Crews need a grip along the front edge of a drone's cargo box, to steady it while it is hung under the craft.

Datum: the box's top face, at the grip's middle. Two round feet, 16 mm across and 9 mm high, stand 82 mm left and right of it. An M6 screw comes up through each foot and stands 8 mm above it.

Room: the strip between the box's front edge and the hood behind is 28 mm deep, with the feet 16 mm behind the front edge. On the left, a connector's flange begins 105 mm from the middle.

At worst one hand holds the whole loaded box, 56.5 kg, or 554 N at mid-span. Gloved hands, rain. Sixty a year.

With 554 N in the middle of a 164 mm span, the moment is 554 x 164 / 4 = 22,700 N mm. A solid flat bar of 6061, 20 x 12 mm with its edges rounded, has about 443 mm³ and so sees 51 MPa, well below yield even with a jerk.

The bar is bought with rounded edges of 3 mm, which suit a hand, so the shop only saws it to 200 mm, taps it and breaks the edges of the sawn ends. The saw leaves those edges sharp, so they get a 1 mm chamfer before a hand meets them. The 200 mm length covers both feet and keeps 5 mm from the connector. The 20 mm width covers the 16 mm feet and leaves 2 mm to the hood.

The M6 threads run right through the 12 mm, so the screws have their full 8 mm of grip and no blind hole has to be gauged. Feet of 9 mm are too low: a gloved fingertip is some 20 mm thick, so on those the crew can't get hold of the bar, even to steady the box. The feet's designer is therefore asked to raise them by 18 mm to 27 mm, which gives a fingertip 7 mm to spare, and to lengthen the screws by as much, to M6 x 40, so that they still stand 8 mm above the feet. The bar itself keeps its size, and its top then lies 38 mm under the craft's belly. Even so only fingertips fit, since the hood stands close behind: good enough for steadying, poor for carrying.

The model, in build123d:

```python
"""Handle. z = 0 is the bar's underside, on top of the feet; the box's top face lies a foot's height below."""

from build123d import *

def face(at, out):
    """A place on a face, with its z pointing out of the metal."""
    return Location(Plane(origin=at, z_dir=out))


UP, DOWN = (0, 0, 1), (0, 0, -1)
HANDLE_L = 200
HANDLE_W = 20
HANDLE_H = 12
HANDLE_EDGE = 3
HANDLE_END_CHAMFER = 1  # breaks the sawn ends' edges for the hand
HANDLE_FEET = (-82, 82)


def drill(places, d, depth, above=0):
    with Locations(*(p * Pos(0, 0, above) for p in places)):
        Cylinder(d / 2, depth + above, align=(Align.CENTER, Align.CENTER, Align.MAX), mode=Mode.SUBTRACT)


def on(points, z, out=UP):
    return [face((p[0], p[1], z), out) for p in points]


HANDLE_TAPS = on([(x, 0) for x in HANDLE_FEET], 0, DOWN)

with BuildPart() as part:
    with BuildSketch(Plane.YZ):
        with Locations((0, HANDLE_H / 2)):
            RectangleRounded(HANDLE_W, HANDLE_H, HANDLE_EDGE)
    extrude(amount=HANDLE_L / 2, both=True)
    ends = part.edges().group_by(Axis.X)
    chamfer([*ends[0], *ends[-1]], HANDLE_END_CHAMFER)
    drill(HANDLE_TAPS, 6, HANDLE_H)

result = part.part
```
